The first gear of a micro servo sits on the motor's 1 mm shaft. Heights count from the deck that the shaft comes through. The shaft ends at 2.05 mm and is knurled from 0.15 to 0.85 mm, 1.14 mm over the ridges.

The pinion drives an acetal wheel 2.5 times slower: 25 teeth, module 0.18, profile shift -0.3, 3.15 mm away, 4.75 mm over the tips, from 1.2 to 2.0 mm high. Under that wheel, on the same axis, is a 3.5 mm gear from 0.05 to 1.2 mm. Two more wheels turn 6.25 mm from the motor's axis: one 9.4 mm across between 0.15 and 0.95 mm, one 9.7 mm across between 2.35 and 3.75 mm.

Stall torque is 1.46 mN m and top speed 38,200 rpm, in grease. It must never slip on the shaft. 200,000 a year.

Ten teeth give the 2.5:1, and a shift of +0.3 matches the wheel's -0.3, so the 3.15 mm centres stay standard. The teeth push with only 1.46 / 0.9 = 1.6 N, so I mould the pinion in PA6, which runs quietly on acetal.

The grip on the shaft is the hard part. Over the knurl the tooth roots would leave only 0.16 mm of nylon. A plain hub, 2.3 mm across and 0.7 mm high, gives 0.58 mm there instead. It clears the 3.5 mm gear beside it by about 0.25 mm and ends 0.35 mm below the driven wheel. The bore is 0.98 mm, a light press, with a chamfered mouth.

The bore is blind, 1.9 mm deep, so the shaft's end sets the height, and the closed end takes the mould's gate on the axis. At 2.27 mm over the tips, the teeth pass the 9.7 mm wheel with 0.25 mm to spare.

CAD program (FreeCAD, mm):

```python
"""Motor pinion; it stands on its lower face, which is 0.15 mm above the deck."""

import FreeCAD as App
import Part
from FreeCAD import Vector
from math import acos, cos, pi, radians, sin, tan


class Gear:
    def __init__(self, module, teeth, shift, backlash, pressure_angle=20):
        self.module = module
        self.teeth = teeth
        self.shift = shift
        self.backlash = backlash
        self.pressure_angle = pressure_angle


MOTOR_PINION = Gear(0.18, 10, 0.3, 0.01)


def tip_d(gear):
    return gear.module * (gear.teeth + 2 + 2 * gear.shift)


def root_d(gear):
    return gear.module * (gear.teeth - 2.5 + 2 * gear.shift)


LIGHT_PRESS = 0.02
EDGE_BREAK = 0.1
MOTOR_PINION_L = 2.8
MOTOR_HUB_D = 2.3
MOTOR_HUB_H = 0.7
MOTOR_GRIP = 1.9
MOTOR_SHAFT_D = 1


def polar(radius, angle):
    return Vector(radius * cos(angle), radius * sin(angle), 0)


def gear_outline(gear):
    """Involute teeth with round roots, the first on +x; each flank is the arc through three points of its involute."""
    alpha = radians(gear.pressure_angle)
    pitch_r = gear.module * gear.teeth / 2
    base_r, root_r, tip_r = pitch_r * cos(alpha), root_d(gear) / 2, tip_d(gear) / 2
    thickness = gear.module * (pi / 2 + 2 * gear.shift * tan(alpha)) - gear.backlash

    def half_angle(radius):
        roll = acos(min(base_r / radius, 1))
        return thickness / (2 * pitch_r) + tan(alpha) - alpha - tan(roll) + roll

    foot_r = max(base_r, root_r + 0.4 * gear.module)
    flank = [(r, half_angle(r)) for r in (foot_r, 0.6 * foot_r + 0.4 * tip_r, tip_r)]
    foot, tip, step = flank[0][1], flank[2][1], 2 * pi / gear.teeth
    arcs = []
    for at in (k * step for k in range(gear.teeth)):
        arcs += [
            Part.Arc(*[polar(r, at - half) for r, half in flank]),
            Part.Arc(polar(tip_r, at - tip), polar(tip_r, at), polar(tip_r, at + tip)),
            Part.Arc(*[polar(r, at + half) for r, half in reversed(flank)]),
            Part.Arc(polar(foot_r, at + foot), polar(root_r, at + step / 2), polar(foot_r, at + step - foot)),
        ]
    return Part.Face(Part.Wire([arc.toShape() for arc in arcs]))


bore = MOTOR_SHAFT_D - LIGHT_PRESS
sink_r = bore / 2 + EDGE_BREAK

pinion = gear_outline(MOTOR_PINION).extrude(Vector(0, 0, MOTOR_PINION_L))
pinion = pinion.fuse(Part.makeCylinder(MOTOR_HUB_D / 2, MOTOR_HUB_H)).removeSplitter()
pinion = pinion.cut(Part.makeCylinder(bore / 2, MOTOR_GRIP))
pinion = pinion.cut(Part.makeCone(sink_r, 0, sink_r))

result = pinion
Part.show(result)
```
